The lever of a table-top vegetable press carries a steel blade grid down through the food, and a clear cup that catches the dice above it. Taking x from the hinge axis and z from the base's underside, it turns at z = 21 on two 12 mm stubs, 8 mm across their fore-and-aft flats, that stand out from a 57.4 mm wide block to 36 mm either side; the 77 mm wide base has a landing panel at z = 14.5, from x = 41 to 119, and on it 7.3 mm square studs up to z = 26, which push the food through the grid's openings and are trimmed at the border to 34.6 mm from the grid's middle; the grid, centred at x = 80 with backs at z = 23, has seven 8 mm high blades each way at 9.5 mm pitch, 52 to 78 mm long; and the cup has a 77 mm bore, an 83 mm rim and two notched lugs, 2.5 mm high and 42° long, reaching 88 mm across. We need 200,000 a year, removable by hand, for a push of 200 N at x = 210, rarely 400 N, while a finger reaches under that end to hold the base.

At 200 N the grid sees 200 × 210 / 80 = 525 N, and the arm bends with 26 N·m just where the cup's seat removes its deck. The skirts there are 24 mm deep. As single walls 4 mm thick, working alone, they would see 34 MPa, and at 400 N 68 MPa, half as much again as the 45 at which ABS yields. So from x = 45 to 115 each skirt has a second wall 3 mm outside it, 3 mm thick, as deep, and joined to it along the top and at both ends: 7 mm in all gives 19 MPa, and 39 at 400 N, a seventh below the yield. The second walls stand outside because the base fills the room within, and they make the arm 100 mm wide there. The gaps are open below for straight cores, as 7 mm of solid ABS would sink and cool slowly.

The arm is ABS, moulded round the blade ends, so the grid needs no frame or screws. The rim round the 72 mm window lands on the panel with the edges still 0.5 mm clear.

Each cheek has a 12.3 mm seat with a 7.4 mm mouth facing rearward. The stubs' flats pass it, with a snap, only when the arm stands upright. The cup drops over a low collar, and its lugs turn under 13° ledges formed by straight cores through the seat's floor. An arch 31 mm wide in the end wall admits the finger.

CAD program (CadQuery, mm):

```python
"""Arm."""

import math
import cadquery as cq

HINGE_Z, HINGE_PLAY = 21, 0.3
STUB_D = 12
STUB_FLATS = 8
CHEEK_Y, HEEL_X, HEEL_R = 29, -7.5, 18.7
JAW_R, WAIST_X, MOUTH_BITE, MOUTH_FLARE = 9, -6, 0.6, 12  # the mouth's waist is narrower than the flats
GRID_X, WINDOW_R = 80, 36
PITCH, ROWS = 9.5, 3  # blades to each side of the middle one
BACK_Z = 23
BLADE_T, BLADE_H, BLADE_CORNER = 0.46, 8, 0.5
BLADE_END_R, ANCHOR_D, ANCHOR_IN = 39, 1.5, 1.4  # the ends that are moulded in
TAB_Y = 1.5  # the ends are blunt tabs
MARK_R = 0.5
RIM_R, RIM_Y, RIM_GAP = 40.5, 38.2, 1.5  # the rim, its flats beside the skirts, and the gap there
WALL, SKIRT_WALL, SKIRT_INNER_R = 3, 4.5, 1000  # the skirts thicken beside the window
ARM_DRAFT, ARM_EDGE, CROWN_R = 1.5, 5, 240
ARM_SIDE = (76, 44, 455)  # an arc in plan: x of its widest point, half the width there, radius
OUTER_L, OUTER_Y, OUTER_GAP, OUTER_EDGE = 70, 50.2, 3, 2  # the skirts' second walls beside the cup's seat, and the gap inside them
ARM_ENDS, SKIRT_Z = (-11.5, 220.5), 2.5
DECK = [(8, 28.5), (85, 34), (198, 21.5)]  # x and z along its middle
HUMP, RIDGE = (-10.5, 38.5), (217.5, 38.5)  # corners of the side view, before rounding
HUMP_R, RIDGE_R, BLEND_R = 9.5, 9, 7
YOKE_X = (11, 19)
YOKE_R = 3.5
ARCH_W, ARCH_Z, ARCH_R = 31, 19.5, 5
SEAT_R, SEAT_Z, CUTOUT_W, COLLAR_R, COLLAR_Z = 42.5, 26.5, 48, 37.9, 29
CUTOUT_R = 1.5
SEAT_WALL, RIB_T, ARM_RIB_Y, ARM_RIB_Z = 3.6, 1.6, 12, 17
PAD_Z = 14.5
BLOCK_REAR = (-8.5, -18.5)
LUG_R, LUG_H, LUG_FROM, LUG_ARC = 44, 2.5, -146, 42
LUG_PLAY = 0.3
LEDGE_ARC, POCKET_R, POCKET_W = 13, 42.8, 3.4  # the ledges, and the slots under them
DETENT_AT, DETENT_R, DETENT_BITE = -140, 5, 0.4
DRAFT = 0.5  # on ribs and running faces
TALL, WIDE = 40, 120  # beyond the arm and the base


def tan(degrees):
    return math.tan(math.radians(degrees))


def polar(radius, degrees):
    return (radius * math.cos(math.radians(degrees)), radius * math.sin(math.radians(degrees)))


def cone(bottom, top, height, place=(0, 0, 0)):
    return cq.Workplane(obj=cq.Solid.makeCone(bottom, top, height, cq.Vector(*place)))


def block(length, width, draft, place):
    """A tall block that widens upward; place is the middle of its floor."""
    more = 2 * TALL * tan(draft)
    return (
        cq.Workplane("XY", origin=place)
        .rect(length, width)
        .workplane(offset=TALL)
        .rect(length + more, width + more)
        .loft(ruled=True)
    )


def lens(side, ends, inset=0.0):
    """The plan between two arcs, cut off square at both ends."""
    x, half, radius = side
    rear, front = ends[0] + inset, ends[1] - inset
    a, b = (half - radius + math.sqrt((radius - inset) ** 2 - (end - x) ** 2) for end in (rear, front))
    return (
        cq.Workplane("XY", origin=(0, 0, SKIRT_Z))
        .moveTo(rear, -a)
        .threePointArc((x, inset - half), (front, -b))
        .lineTo(front, b)
        .threePointArc((x, half - inset), (rear, a))
        .close()
    )


def bowed(rear, front, half):
    """A plan with straight sides and bowed ends; rear and front give x at the sides and in the middle."""
    return (
        cq.Workplane("XY")
        .moveTo(front[0], -half)
        .threePointArc((front[1], 0), (front[0], half))
        .lineTo(rear[0], half)
        .threePointArc((rear[1], 0), (rear[0], -half))
        .close()
    )


def corner(face, point):
    return min(face.Vertices(), key=lambda v: (v.Center() - cq.Vector(*point)).Length)


def arm_hull(inset):
    """The arm, solid: its side view, swung about a low axis for the crown and trimmed to its plan."""
    low = DECK[1][1] - CROWN_R
    crown = (cq.Vector(0, 0, low), cq.Vector(1, 0, low))
    outline = (
        cq.Workplane("XY")
        .moveTo(*HUMP)
        .lineTo(ARM_ENDS[0], -10)
        .lineTo(ARM_ENDS[1], -10)
        .lineTo(*RIDGE)
        .lineTo(*DECK[-1])
        .threePointArc(DECK[1], DECK[0])
        .close()
    )
    side = cq.Face.makeFromWires(outline.val())
    for point, radius in ((HUMP, HUMP_R), (RIDGE, RIDGE_R), (DECK[0], BLEND_R), (DECK[-1], BLEND_R)):
        side = side.fillet2D(radius, [corner(side, point)])
    if inset:
        side = cq.Face.makeFromWires(side.outerWire().offset2D(-inset)[0])
    upright = cq.Matrix([[1, 0, 0, 0], [0, 0, -1, 0], [0, 1, 0, 0]])
    swung = cq.Solid.revolve(side.transformGeometry(upright).rotate(*crown, -12), 24, *crown)
    plan = lens(ARM_SIDE, (ARM_ENDS[0] - 5, ARM_ENDS[1] + 5), inset)
    hull = cq.Workplane(obj=swung).intersect(plan.extrude(TALL, taper=ARM_DRAFT))
    return (
        hull.faces("<Y or >Y")
        .edges()
        .filter(lambda e: e.Center().z > SKIRT_Z + 1)
        .fillet(ARM_EDGE - inset)
    )


def walled_hull():
    """The solid arm with the skirts' second walls, which carry the load where the deck is cut; their gaps are cored from below."""
    plan = cq.Workplane("XY", origin=(GRID_X, 0, SKIRT_Z))
    walls = (
        plan.rect(OUTER_L, 2 * OUTER_Y)
        .extrude(SEAT_Z + 1 - SKIRT_Z, taper=ARM_DRAFT)  # the seat's cutouts trim the top
        .edges()
        .filter(lambda e: e.Center().z > SKIRT_Z + 1)
        .fillet(OUTER_EDGE)
    )
    y = OUTER_Y - WALL - OUTER_GAP / 2
    gaps = (
        plan.pushPoints([(0, -y), (0, y)])
        .rect(OUTER_L - 2 * WALL, OUTER_GAP)
        .extrude(SEAT_Z - WALL - SKIRT_Z, taper=DRAFT)
    )
    return arm_hull(0).union(walls).cut(gaps)


def cup_seat(grown):
    """The round seat with its two side cutouts."""
    place = (GRID_X, 0, SEAT_Z - grown)
    cutouts = block(CUTOUT_W + 2 * grown, WIDE, 1, place).faces("<Z").edges("|Y").fillet(CUTOUT_R + grown)
    return cutouts.union(cone(SEAT_R + grown, SEAT_R + grown + TALL * tan(1), TALL, place))


def yoke():
    """The opening between the cheeks, which takes the base's hinge block."""
    outline = bowed([x - HUMP_R for x in BLOCK_REAR], YOKE_X, CHEEK_Y + HINGE_Z * tan(DRAFT))
    plan = cq.Face.makeFromWires(outline.val())
    plan = plan.fillet2D(YOKE_R, plan.Vertices())
    return cq.Workplane(obj=plan.outerWire()).toPending().extrude(TALL, taper=DRAFT)


def keyhole():
    """The hinge seats, their mouths, which snap over the stubs' flats, and the room behind the heels."""
    waist = (STUB_FLATS - MOUTH_BITE) / 2
    mouth = [(x, waist + abs(x - WAIST_X) * tan(MOUTH_FLARE)) for x in (0, WAIST_X, -HEEL_R)]
    heel = math.degrees(math.asin(-HEEL_X / HEEL_R))
    hinge = cq.Workplane("XZ", origin=(0, 0, HINGE_Z))
    behind = (
        hinge.moveTo(-TALL, 0)
        .lineTo(-TALL, -TALL)
        .lineTo(0, -TALL)
        .lineTo(0, -HEEL_R)
        .threePointArc(polar(HEEL_R, -90 - heel / 2), polar(HEEL_R, -90 - heel))
        .lineTo(HEEL_X, 0)
        .close()
        .extrude(WIDE, both=True)
    )
    seats = hinge.circle((STUB_D + HINGE_PLAY) / 2).extrude(WIDE, both=True)
    mouths = hinge.polyline(mouth + [(x, -z) for x, z in reversed(mouth)]).close().extrude(WIDE, both=True)
    return behind.union(seats).union(mouths)


def arch():
    """The finger opening under the hand ridge."""
    top = ARCH_W / 2 - ARCH_Z * tan(3)
    return (
        cq.Workplane("YZ", origin=(ARM_ENDS[1] - 3 * WALL, 0, 0))
        .polyline([(-ARCH_W / 2, 0), (ARCH_W / 2, 0), (top, ARCH_Z), (-top, ARCH_Z)])
        .close()
        .extrude(4 * WALL)
        .edges("|X and >Z")
        .fillet(ARCH_R)
    )


def arc_slot(z, width, start, arc):
    """The outline of a slot with round ends, bent round the cup's axis."""
    end, middle, half = start + arc, start + arc / 2, width / 2
    inner, outer = POCKET_R - half, POCKET_R + half
    tip, past = math.hypot(POCKET_R, half), math.degrees(math.atan(half / POCKET_R))
    return (
        cq.Workplane("XY", origin=(0, 0, z))
        .moveTo(*polar(outer, start))
        .threePointArc(polar(outer, middle), polar(outer, end))
        .threePointArc(polar(tip, end + past), polar(inner, end))
        .threePointArc(polar(inner, middle), polar(inner, start))
        .threePointArc(polar(tip, start - past), polar(outer, start))
        .close()
        .val()
    )


def lug_pockets():
    """The room for the cup's lugs under the ledges, cored through the seat's floor; its round end stops the twist."""
    high = SEAT_WALL + LUG_H + LUG_PLAY
    start = LUG_FROM + math.degrees(math.sqrt((POCKET_W / 2) ** 2 - (LUG_R - POCKET_R) ** 2) / LUG_R)
    slots = [arc_slot(z, POCKET_W + 2 * (high - z) * tan(1), start, LEDGE_ARC - 1) for z in (0, high)]
    # A shallow bump under the deck. The cup's mouth springs oval to pass it, and it clicks into a notch in the lug.
    detent = cone(DETENT_R - high * tan(1), DETENT_R, high, (*polar(LUG_R + DETENT_R - DETENT_BITE, DETENT_AT), 0))
    pocket = cq.Workplane(obj=cq.Solid.makeLoft(slots)).cut(detent)
    return pocket.union(pocket.rotate((0, 0, 0), (0, 0, 1), 180)).translate((GRID_X, 0, SEAT_Z - SEAT_WALL))


def lug_ways():
    """The ledges begin some way behind the cutouts, so that their cores leave the loaded corners whole"""
    outer = LUG_R + LUG_PLAY
    width = LUG_R * math.sin(math.radians(LUG_ARC / 2))
    way = (
        block(2 * LUG_R, width, 1, (LUG_R, width / 2, SEAT_Z))
        .rotate((0, 0, 0), (0, 0, 1), LUG_FROM + LEDGE_ARC)
        .intersect(cone(outer, outer + TALL * tan(1), TALL, (0, 0, SEAT_Z)))
    )
    return way.union(way.rotate((0, 0, 0), (0, 0, 1), 180)).translate((GRID_X, 0, 0))


def cells():
    """The grid without its corners: the eight cells there are too small for a stud, and the rim fills them."""
    near, far = (2 * k * PITCH + BLADE_T for k in (ROWS - 1, ROWS))
    return (
        cq.Workplane("XY")
        .rect(near, WIDE)
        .extrude(TALL)
        .union(cq.Workplane("XY").rect(WIDE, near).extrude(TALL))
        .union(cq.Workplane("XY").rect(far, far).extrude(TALL))
    )


def window():
    """The passage through the rim, drafted both ways from the blades' backs."""
    between = [(k + 0.5) * PITCH for k in range(-ROWS, ROWS)]
    marks = []  # fine grooves half way between the blades
    for y in between:
        x = math.sqrt(WINDOW_R**2 - y**2)
        marks += [(x, y), (-x, y), (y, x), (y, -x)]
    grooves = (
        cq.Workplane("XY", origin=(0, 0, PAD_Z))
        .pushPoints(marks)
        .circle(MARK_R)
        .extrude(BACK_Z - PAD_Z, taper=1)
    )
    return (
        cone(WINDOW_R + 0.1, WINDOW_R, BACK_Z - PAD_Z, (0, 0, PAD_Z))
        .intersect(cells())
        .union(grooves)
        .union(cone(WINDOW_R, WINDOW_R + 0.2, COLLAR_Z - BACK_Z, (0, 0, BACK_Z)))
        .translate((GRID_X, 0, 0))
    )


def arm_room():
    """The room between the skirts and round the rim."""
    x = math.sqrt(RIM_R**2 - RIM_Y**2)
    round_rim = (
        cq.Workplane("XY", origin=(GRID_X, 0, SKIRT_Z))
        .moveTo(x, -RIM_Y)
        .threePointArc((RIM_R, 0), (x, RIM_Y))
        .lineTo(-x, RIM_Y)
        .threePointArc((-RIM_R, 0), (-x, -RIM_Y))
        .close()
        .offset2D(RIM_GAP + 0.2)
        .extrude(TALL, taper=DRAFT)
    )
    pad = (GRID_X, 0, PAD_Z)
    rim = cone(RIM_R, RIM_R + TALL * tan(1), TALL, pad).intersect(block(WIDE, 2 * RIM_Y, 1, pad))
    webs = block(WALL, WIDE, 1, pad)  # webs to the skirts, which take the middle blade's ends
    hinge = cq.Workplane("XZ", origin=(0, 0, HINGE_Z))
    jaws = (  # the jaws round the stubs
        hinge.polyline([(-2 * JAW_R, 0), (JAW_R, 0), (JAW_R + 1, TALL), (-2 * JAW_R, TALL)])
        .close()
        .extrude(WIDE, both=True)
        .union(hinge.circle(JAW_R).extrude(WIDE, both=True))
    )
    room = (
        lens((GRID_X, ARM_SIDE[1] - SKIRT_WALL, SKIRT_INNER_R), ARM_ENDS)
        .extrude(TALL, taper=ARM_DRAFT)
        .union(round_rim)
        .intersect(arm_hull(WALL))
        .cut(cup_seat(SEAT_WALL))
        .cut(rim.union(webs))
        .cut(jaws)
    )
    for y in (-ARM_RIB_Y, ARM_RIB_Y):
        room = room.cut(block(DECK[-1][0] - GRID_X, RIB_T, DRAFT, ((GRID_X + DECK[-1][0]) / 2, y, ARM_RIB_Z)))
    return room


def arm_body():
    """The arm without the room for the blades' ends. Its rim lands on the base's panel and ends the cut."""
    return (
        walled_hull()
        .cut(arm_room())
        .cut(cup_seat(0))
        .cut(yoke())
        .cut(keyhole())
        .cut(arch())
        .cut(lug_pockets())
        .cut(lug_ways())
        .union(cone(COLLAR_R, COLLAR_R - 0.2, COLLAR_Z - SEAT_Z, (GRID_X, 0, SEAT_Z)))
        .cut(window())
    )


def chord(radius, row):
    return 2 * math.sqrt(radius**2 - (row * PITCH) ** 2)


def blade_length(row):
    return 2 * math.floor(chord(BLADE_END_R, row) / 2)


def make_blade(row):
    """It stands upright along x, as high as its tabs."""
    anchor = blade_length(row) / 2 - ANCHOR_IN
    return (
        cq.Workplane("XY")
        .box(blade_length(row), BLADE_T, BLADE_H - TAB_Y)
        .edges("|Y")
        .fillet(BLADE_CORNER)
        .faces("<Y")
        .workplane()
        .pushPoints([(-anchor, 0), (anchor, 0)])
        .hole(ANCHOR_D)
    )


def blades():
    """One set of blades, standing in the window with their backs at z = 0."""
    rows = make_blade(0)
    for row in range(1, ROWS + 1):
        for way in (-1, 1):
            rows = rows.union(make_blade(row).translate((0, way * row * PITCH, 0)))
    return rows.translate((0, 0, -(BLADE_H - TAB_Y) / 2))


def make_arm():
    """It is moulded round the grid and shrinks toward it, so its origin is the middle of the blades' backs."""
    along = blades()
    across = along.rotate((0, 0, 0), (0, 0, 1), 90)
    return arm_body().translate((-GRID_X, 0, -BACK_Z)).cut(along).cut(across)


result = make_arm()
```
